One short shaft carries a robot thumb's swing bracket and the worm wheel that turns it. Heights are from the wheel's middle.
- Two ball bearings of 4 mm bore: inner rings from 4.5 to 8.5, and from 17.8 to 21.8.
- Bracket hub between them, 4 mm bore, with a 1.5 mm spring pin through hub and shaft at 13.15.
- Wheel hub, 4 mm bore, from -6.1 to 4.5, with a second 1.5 mm pin at -4.3, parallel to the first.
- Fitted from above; it must not drop through.
- Torque between the pins: 0.79 N m, in both directions.
- Needed: 1,200 a year.

The bearings fix the diameter, so material and ends are what is left to choose. I turn it from 420 stainless, drill the two cross holes while it is soft, harden it to 45 HRC and grind it to 3.99 mm. The hard surface keeps the spring pins from working their holes oval: 0.79 N m on a 4 mm shaft puts about 198 N on each side of a pin.

Torsion in the plain shaft is 16 × 790 / (π × 64) = 63 MPa. The cross holes raise it locally, which hardened steel takes easily.

A head 5.5 mm across and 1 mm high rests on the upper inner ring and keeps the shaft from dropping through. The lower end stands 0.3 mm below the wheel's hub and is chamfered, to lead through the bearings and hubs.

The part in build123d (millimetres):

```python
"""Swing shaft."""

import math
from collections import namedtuple
from build123d import *

X = Vector(1, 0, 0)
Y = Vector(0, 1, 0)
LEAD_IN = 0.3
WHEEL_W = 5
WHEEL_HUB_L = 3.6
SWING_SHAFT_D = 4
SWING_FLANGE = (10.3, 1)
CROSS_PIN_D = 1.5
UPPER_ARM = (17.9, 20.8)
SHOULDER_D = 5.5
HUB_Z = (8.8, 17.5)
SHAFT_HEAD_Z = UPPER_ARM[1] + SWING_FLANGE[1]
BRACKET_PIN_Z, WHEEL_PIN_Z = sum(HUB_Z) / 2, -(WHEEL_W + WHEEL_HUB_L) / 2
FRONT = Plane((0, 0, 0), X, -Y)  # sketches in x and z


def polar(r, angle):
    return r * math.cos(math.radians(angle)), r * math.sin(math.radians(angle))


def outline(*corners):
    """A face through corners (a, b) or (a, b, radius)."""
    with BuildSketch() as sketch:
        Polygon(*[c[:2] for c in corners], align=None)
        for c in corners:
            if len(c) > 2:
                fillet(sketch.vertices().sort_by_distance(c[:2])[0], c[2])
    return sketch.sketch


def turned(*profile):
    """A solid about z from its half section (radius, z)."""
    with BuildPart() as part:
        revolve(FRONT * outline(*profile), Axis.Z)
    return part.part


Bore = namedtuple("Bore", "at along d depth sink thread thread_depth reamed flat", defaults=(0, 0, 0, False, False))


def drilled(bores):
    """The room of these holes, with their countersinks, threads and drill points."""
    rooms = []
    for b in bores:
        mouth = b.thread or b.d
        wall = [(b.sink / 2, 0.5), (b.sink / 2, 0), (mouth / 2, (mouth - b.sink) / 2)] if b.sink else [(mouth / 2, 0.5)]
        wall += [(mouth / 2, -b.thread_depth), (b.d / 2, -b.thread_depth)] if b.thread else []
        room = turned((0, 0.5), *wall, (b.d / 2, -b.depth), (0, -b.depth - (0 if b.flat else 0.3 * b.d)))
        rooms.append(Plane(b.at, z_dir=-b.along).location * room)
    return rooms


def cut(*rooms):
    for room in rooms:
        add(room, mode=Mode.SUBTRACT)


def cross_hole(r, z, turn=0):
    """For a spring pin, through a hub or a shaft of this radius."""
    return Bore(Vector(*polar(r, turn), z), Vector(*polar(-1, turn), 0), CROSS_PIN_D, 2 * r)


def shaft_profile():
    r, top, end = SWING_SHAFT_D / 2 - 0.005, SHAFT_HEAD_Z, -WHEEL_W / 2 - WHEEL_HUB_L - LEAD_IN
    return [(0, top + 1), (SHOULDER_D / 2 - 0.3, top + 1), (SHOULDER_D / 2, top + 0.7), (SHOULDER_D / 2, top), (r, top), (r, end + LEAD_IN), (r - LEAD_IN, end), (0, end)]


SHAFT_HOLES = [cross_hole(SWING_SHAFT_D / 2, z) for z in (BRACKET_PIN_Z, WHEEL_PIN_Z)]

with BuildPart() as shaft:
    revolve(FRONT * outline(*shaft_profile()), Axis.Z)
    cut(*drilled(SHAFT_HOLES))

result = shaft.part
```
